The filter in our robot vacuum's dust bin needs a frame that the owner can pull out with two fingers, can't refit backwards, and that stays put when the bin is emptied upside down.

Datum: a plane parallel to the bin's rear wall and 1.4 mm in front of it; y runs up from the bin's floor, z away from the wall. The wall has a 30 mm outlet centred at y 29.6. A foam ring, 80 x 57.4 mm outside, 2.2 wide and 2 thick, is glued to the frame and squeezed into those 1.4 mm.

The side walls stand at x ±43.5 or more and meet the rear wall in corners of 3.2 mm radius, which leave x ±43.0 at the datum plane near the floor. At each side a rib of the bin covers everything beyond x ±39.3. Its wall-side face is at z 2.0 at the floor and z 6.0 at y 50. The bin's cover comes down to y 58.3.

The pleated felt measures 74.6 x 52.9 x 8 mm and gets potted in. Suction is 1 kPa at most. 50,000 a year.

The bin's ribs and rear wall form a slot that narrows downward, so the frame wedges itself. Its flange, 85.6 × 58 × 1.6 mm, carries a tapered rib at each side, 0.4 mm proud at the foot and 4.4 mm at y 50. Pushed down, these press the foam on the wall, and friction holds the filter when the bin is tipped.

The felt sits in a box 12 mm deep with 1.4 mm walls. Turned round, the box keeps the flange more than 10 mm off the wall, too far to get behind the bin's ribs. The frame then stands loose and cannot be wedged home.

Behind the felt is a grid of six panes with 1.5 mm bars. A clogged filter pulls with 0.001 MPa × 75 × 53 mm = 4 N, and the grid stops the felt bulging into the outlet. It stands 2.4 mm in front of the foam's face, so air from all panes can reach the 30 mm hole.

A tab 24 mm wide and 6 long is the finger grip. One ABS moulding does it all, and every opening faces along z.

The model, in build123d:

```python
"""Filter frame. z runs forward from the gasket's face. The box is too deep to enter the guides back to front."""

import math
from build123d import *

THIN = 1.6
DRAFT, FINE = 1, 0.6  # degrees: walls; deep ribs, bosses and wells
SIDES = (1, -1)  # right, left
BIN = (46, -44, 51)
SLANT = 4
FILTER = (42.8, 0, 58)
FILTER_BOX = (39, 1, 57)
FILTER_DEEP = 12
FILTER_T = 1.4
GRID_Z = 2.4
RUNNER_X = 41.6
RUNNER_L = 50
FILTER_TAB = (24, 6)


def rect(x0, x1, y0, y1, r=0):
    with BuildSketch() as sketch:
        with Locations(((x0 + x1) / 2, (y0 + y1) / 2)):
            RectangleRounded(abs(x1 - x0), abs(y1 - y0), r) if r else Rectangle(abs(x1 - x0), abs(y1 - y0))
    return sketch.face()


def centred(size, grow=0.0, r=0):
    """A rectangle that is symmetric about y, from (half width, bottom, top)."""
    return rect(-size[0] - grow, size[0] + grow, size[1] - grow, size[2] + grow, r + grow if r else 0)


def polygon(*points):
    """A third number rounds that corner."""
    corners = [p[:2] for p in points]
    area = sum(a[0] * b[1] - a[1] * b[0] for a, b in zip(corners, corners[1:] + corners[:1]))
    with BuildSketch() as sketch:
        Polygon(*(corners if area > 0 else corners[::-1]), align=None)
        for x, y, r in (p for p in points if len(p) > 2):
            fillet(sketch.vertices().sort_by_distance((x, y, 0))[0], r)
    return sketch.face()


def lean(height):
    """How far the fine draft leans over this height."""
    return height * math.tan(math.radians(FINE))


def prism(outline, z0, z1, draft=DRAFT):
    """The outline at z0, extruded to z1 and narrowing by the draft."""
    with BuildPart() as body:
        if draft:
            narrow = outline.outer_wire().offset_2d(-abs(z1 - z0) * math.tan(math.radians(draft)), kind=Kind.INTERSECTION)
            loft([Pos(0, 0, z0) * outline, Pos(0, 0, z1) * Face(narrow)], ruled=True)
        else:
            extrude(Pos(0, 0, z0) * outline, z1 - z0, dir=(0, 0, 1))
    return body.solid()


def across(outline, x0, x1):
    """An outline in (y, z), extruded along x."""
    return Plane.YZ * prism(outline, min(x0, x1), max(x0, x1), 0)


def pad(outlines, z0, z1, draft=DRAFT, mode=Mode.ADD):
    add([prism(o, z0, z1, draft) for o in (outlines if isinstance(outlines, list) else [outlines])], mode=mode)


def pocket(outlines, z0, z1, draft=DRAFT):
    pad(outlines, z0, z1, draft, Mode.SUBTRACT)


def runner(y):
    """How far the filter's wedges stand off its rear face, at this height."""
    return THIN + 0.4 + y * math.tan(math.radians(SLANT + FINE))


(wide, long), top = FILTER_TAB, FILTER_BOX[2]
with BuildPart() as frame:
    pad(centred(FILTER, r=1), 0, THIN, 0)
    pad(centred(FILTER_BOX, r=2), THIN, FILTER_DEEP, FINE)
    wedge = across(polygon((0, THIN), (0, runner(0)), (RUNNER_L, runner(RUNNER_L)), (RUNNER_L + 3, THIN)), -BIN[0], BIN[0])
    add([wedge & prism(rect(s * RUNNER_X - 0.7, s * RUNNER_X + 0.7, -1, top), THIN, FILTER_DEEP, FINE) for s in SIDES])
    pad(rect(-wide / 2, wide / 2, top - FILTER_T, top - lean(FILTER_DEEP - THIN)), FILTER_DEEP, FILTER_DEEP + long, FINE)  # tab to pull it by
    pocket(centred(FILTER_BOX, -FILTER_T, 2), 0, GRID_Z, 0)  # room for the air behind the grid
    pocket(centred(FILTER_BOX, -FILTER_T, 2), FILTER_DEEP, GRID_Z + FILTER_T, FINE)
    with BuildSketch(mode=Mode.PRIVATE) as panes:
        with Locations((0, FILTER[2] / 2)), GridLocations(24, 26, 3, 2):
            RectangleRounded(22.5, 24.5, 1.5)
    pocket(list(panes.faces()), GRID_Z, GRID_Z + FILTER_T, 0)

result = frame.part
```
